A vacuum gripper hangs 68 mm below a robot's tool flange, so that the ejector on its back passes under the wrist. The flange follows ISO 9409-1-50-4-M6: a 31.5 mm pilot bore at least 6 deep, four M6 threads on a 50 mm circle at 45°, and a 6 mm pin on that circle at 0°. The gripper's top has a 70 mm recess, 3.5 deep, four M6 screws coming up on an 88 mm circle at 45°, and a 6 mm pin on it at 22.5°. The connecting piece must carry 20 kg and, when a wrist brake bites, 120 N m in bending or twist. The gripper has to come off whole. We need 100 a year.

A short tube with a closed top and a flange at the foot joins the two screw circles. I turn it from 6061-T6 bar in one form, with no welds to pull its faces out of parallel, then drill it and anodise it.

The tube is 70 mm outside and 62 inside. Its wall sees 120,000 / 12,950 = 9 MPa, so the bore is set by access. The heads of the upper M6 screws span 60 mm and must pass up inside. They clamp an 8 mm top, which has a 5 mm pilot for the robot's flange.

The foot is 104 mm across and 10 mm thick, enough for M6 threads in the aluminium. The gripper's screws enter them from below, so it comes off while the stem stays on the robot. A 3 mm spigot centres it, and the pin between two screws lets it go on one way only.

CAD program (CadQuery, mm):

```python
"""Gripper stem."""

from math import cos, radians, sin
import cadquery as cq

CLEARANCE = {3: 3.4, 4: 4.5, 5: 5.5, 6: 6.6, 8: 9, 10: 11, 12: 13.5, 16: 18}
LEAD_IN = 0.5
PLAY = 0.04  # comes off the diameters of the pilot and the spigot
TOOL_PCD, TOOL_PILOT, TOOL_PILOT_DEPTH, TOOL_DOWEL, TOOL_ANGLES = 50, 31.5, 6, 6, (45, 135, 225, 315)
STEM_D, STEM_BORE, STEM_H, STEM_TOP, STEM_FLANGE_D, STEM_FLANGE_T, STEM_PCD = 70, 62, 68, 8, 104, 10, 88
STEM_PILOT, STEM_DOWEL_ANGLE = 3, 22.5  # the gripper goes on one way only


def polar(r, angle):
    return (r * cos(radians(angle)), r * sin(radians(angle)))


def circle_of(pcd, angles):
    return [polar(pcd / 2, a) for a in angles]


STEM_DOWEL = polar(STEM_PCD / 2, STEM_DOWEL_ANGLE)

# flange and stem
stem = (
    cq.Workplane("XY")
    .circle(STEM_FLANGE_D / 2)
    .extrude(STEM_FLANGE_T)
    .faces("<Z").edges().chamfer(LEAD_IN)
    .faces(">Z").edges().chamfer(1)
    .faces(">Z").workplane()
    .circle(STEM_D / 2)
    .extrude(STEM_H - STEM_FLANGE_T)
    .edges(cq.selectors.RadiusNthSelector(0)).edges("<Z").fillet(2)
    .faces(">Z").edges().chamfer(1)
)

# pilot for the tool
stem = (
    stem.faces(">Z").workplane()
    .circle((TOOL_PILOT - PLAY) / 2)
    .extrude(TOOL_PILOT_DEPTH - 1)
    .faces(">Z").edges().chamfer(LEAD_IN)
)

# spigot and bore
stem = (
    stem.faces("<Z").workplane()
    .circle((STEM_D - PLAY) / 2)
    .extrude(STEM_PILOT)
    .faces("<Z").workplane()
    .hole(STEM_BORE, STEM_PILOT + STEM_H - STEM_TOP)
    .faces("<Z").edges().chamfer(LEAD_IN)
)

# holes in the top
stem = (
    stem.copyWorkplane(cq.Workplane("XY", origin=(0, 0, STEM_H)))
    .pushPoints(circle_of(TOOL_PCD, TOOL_ANGLES))
    .hole(CLEARANCE[6], STEM_TOP)
    .pushPoints([polar(TOOL_PCD / 2, 0)])
    .hole(TOOL_DOWEL, STEM_TOP)
)

# holes in the flange
stem = (
    stem.copyWorkplane(cq.Workplane("XY", origin=(0, 0, STEM_FLANGE_T)))
    .pushPoints(circle_of(STEM_PCD, TOOL_ANGLES))
    .hole(6, STEM_FLANGE_T)
    .pushPoints([STEM_DOWEL])
    .hole(TOOL_DOWEL, STEM_FLANGE_T)
)

result = stem
```
